An X-ray tube in a round housing hangs under a carrier plate on two supports, 160 apart. Design the support; both are the same. Datum: the tube's axis, and the support's own mid-plane.

- Housing Ø150. The carrier's underside is 109 above the axis, with M8 x 20 screws coming down 42 in front and behind, 11 of each below the plate.
- An 8 mm dowel goes down the centre into the housing and fixes the beam's direction.
- From below, a strap clamps the tube with two M8 screws, 86 in front and behind, tightened to 10 Nm.
- The rear face, 95.5 behind the axis, carries a cable bracket (M6, 46 above the axis) and a cover spacer (M4, 66 above).
- Toward the tube's middle only 13 mm are free.
- The head weighs up to 40 kg and is held in any attitude.
- 120 a year.

Seen along the tube, the support is a plate with a half-round seat, so I mill it from 6061 plate and tap it from three edges: top, bottom and rear. At 120 a year that is cheaper than a casting, which would need the same milling.

It is 24 thick. That keeps it within the 13 mm toward the middle and leaves 8 of metal on each side of an M8 thread. Above the tube 34 mm remain, enough for the carrier's screws and a long reamed hole for the dowel. The top is 116 wide and slopes out to 191 at the level of the tube's crown, where the rear face needs height for its threads.

Two legs, 20.5 wide, reach down to 1 above the axis, so the strap closes on the tube and not on the support. At 10 Nm a screw pulls with about 10 / (0.2 × 0.008) = 6.3 kN. Over 440 mm² of leg that is 14 MPa. Half the head's weight adds only 200 N.

CAD program (CadQuery, mm):

```python
"""Saddle. The tube's axis runs along y at z = -145; x points forward, and y = 0 is the saddle's mid-plane. The cradle is the carrier plate."""

import cadquery as cq

PITCH = {3: 0.5, 4: 0.7, 5: 0.8, 6: 1, 8: 1.25, 10: 1.5, 12: 1.75, 16: 2, 20: 2.5}
TAP_DRILL = {3: 2.5, 4: 3.3, 5: 4.2, 6: 5, 8: 6.8, 10: 8.5, 12: 10.2, 20: 17.5}
SPACER = {3: (5.5, 4, 6), 4: (7, 8, 10), 5: (8, 8, 10), 8: (13, 12, 14)}  # across flats, stud, depth of thread
CENTRE = ((0, 0),)
SIDE = "ZX"  # seen along the tube: spots are (z, x), levels are y


def rod(plane, d, start, end, spots=CENTRE):
    """Cylinders from one level of a plane to another."""
    return cq.Workplane(plane).workplane(offset=start).pushPoints(spots).circle(d / 2).extrude(end - start)


def tapped(part, plane, spots, size, length, head, face):
    """Cuts blind threads for screws whose heads bear at one level, and which enter their threads at another."""
    way = 1 if face >= head else -1
    end = head + way * (length + 1.6 * PITCH[size])
    pilot_end = end + way * 2 * PITCH[size]
    return part.cut(rod(plane, size, face, end, spots)).cut(rod(plane, TAP_DRILL[size], face, pilot_end, spots))


PLATE_SHEET = 4.76
FOCUS_Z = -145
XRAY_D = 150
CRADLE_Z, SADDLE_T = -36, 24
SADDLE_BOLTS = ((-42, 0), (42, 0)), 8, 20, CRADLE_Z + 9, CRADLE_Z
STRAP_BOLTS = ((-86, 0), (86, 0)), 8, 35, FOCUS_Z - 20, FOCUS_Z + 1  # tightened to 10 N m only, as all their pull goes round the tube's housing
TUBE_DOWEL_D = 8  # through cradle and saddles into a hole and a slot of the tube, to fix the beam
TUBE_TOP = FOCUS_Z + XRAY_D / 2
SADDLE_X = 95.5
SADDLE_SHOULDER = FOCUS_Z + 75
SHELF_BOLTS = ((0, FOCUS_Z + 46),), 6, 16, -SADDLE_X - PLATE_SHEET, -SADDLE_X
COVER_SPACER = ((0, FOCUS_Z + 66),), 4, SPACER[4][1], -SADDLE_X, -SADDLE_X

half = ((CRADLE_Z, 58), (SADDLE_SHOULDER, SADDLE_X), (FOCUS_Z + 1, SADDLE_X))
saddle_outline = half + tuple((z, -x) for z, x in reversed(half))

saddle = (
    cq.Workplane(SIDE)
    .polyline(saddle_outline)
    .close()
    .extrude(SADDLE_T / 2, both=True)
    .edges("|Y")
    .fillet(2)
)
saddle = saddle.cut(rod(SIDE, XRAY_D, SADDLE_T / 2, -SADDLE_T / 2, ((FOCUS_Z, 0),)))
saddle = tapped(saddle, "XY", *SADDLE_BOLTS)
saddle = tapped(saddle, "XY", *STRAP_BOLTS)
saddle = saddle.cut(rod("XY", TUBE_DOWEL_D, CRADLE_Z, TUBE_TOP - 1))
saddle = tapped(saddle, "YZ", *COVER_SPACER)
saddle = tapped(saddle, "YZ", *SHELF_BOLTS)

result = saddle
```
